Inside a robot joint, cables run along the axis through a hollow motor shaft that spins at about 3,000 rpm. They need a fixed wall between them and the shaft. Fifty robots a year have three such joints each.

z = 0 is the output hub's face. The hub, which turns slowly, can hold the part between z = -16 and z = 2.5, in a bore made to suit. The motor shaft has a 15 mm bore from z = -18.5 to z = -127. Behind it, a light magnetic ring must be carried with its rear face at z = -130.1; it shows a sensor the hub's angle, so it has to run true. The cables need 10 mm of clear width inside a plastic liner with a 1 mm wall. They may tug sideways with 10 N.

The liner needs 12 mm inside and the shaft leaves 15 outside. A 14 x 1 mm tube fits between them, with 0.5 mm of air to the spinning shaft.

It is held only at the hub and reaches 114 mm beyond it, so stiffness decides the material. In 304 stainless, 10 N at the free end bends it by 10 x 114³ / (3 x 193,000 x 868) = 0.03 mm. That is far from touching the shaft, and hardly moves the magnetic ring. Aluminium would bend nearly three times as far.

The length is 132.1 mm, from z = 2 to z = -130.1. The front end lies just inside the hub and leaves 18 mm for a glued joint. The hub's bore is 14.05 mm, to make room for the glue, so the tube can lean by 0.05 mm over those 18 mm. That would put the magnetic ring up to 0.05 x 123 / 18 = 0.34 mm off the axis, so a jig must hold the rear end centred on the hub's axis until the glue has set. The rear end is flush with the ring's face, and the ring is glued on too.

Drawn tube already has the right diameters, so it is only sawn and deburred. The deburred ends spare the liner.

CAD program (OpenSCAD, mm):

```openscad
// Large central tube.

$fn = 96;

// z = 0 is the cartridge's output face, and the motor lies below.
tube = [14, 1];  // outside, wall
tail = -104;  // motor case: rear face
shield = 7.5;
spacer = 17;

BRAKE_EAR = 3;
READ_CHIP = 0.9;
READ_GAP = 0.5;

shield_back = tail - shield;
reader = shield_back - BRAKE_EAR - spacer;
rings = reader + READ_CHIP + READ_GAP;

top = 2;
eps = 0.01;

module sleeve(inner, outer, low, high) {
    translate([0, 0, low])
        difference() {
            cylinder(r = outer, h = high - low);
            translate([0, 0, -eps])
                cylinder(r = inner, h = high - low + 2 * eps);
        }
}

sleeve(tube[0] / 2 - tube[1], tube[0] / 2, rings, top);
```
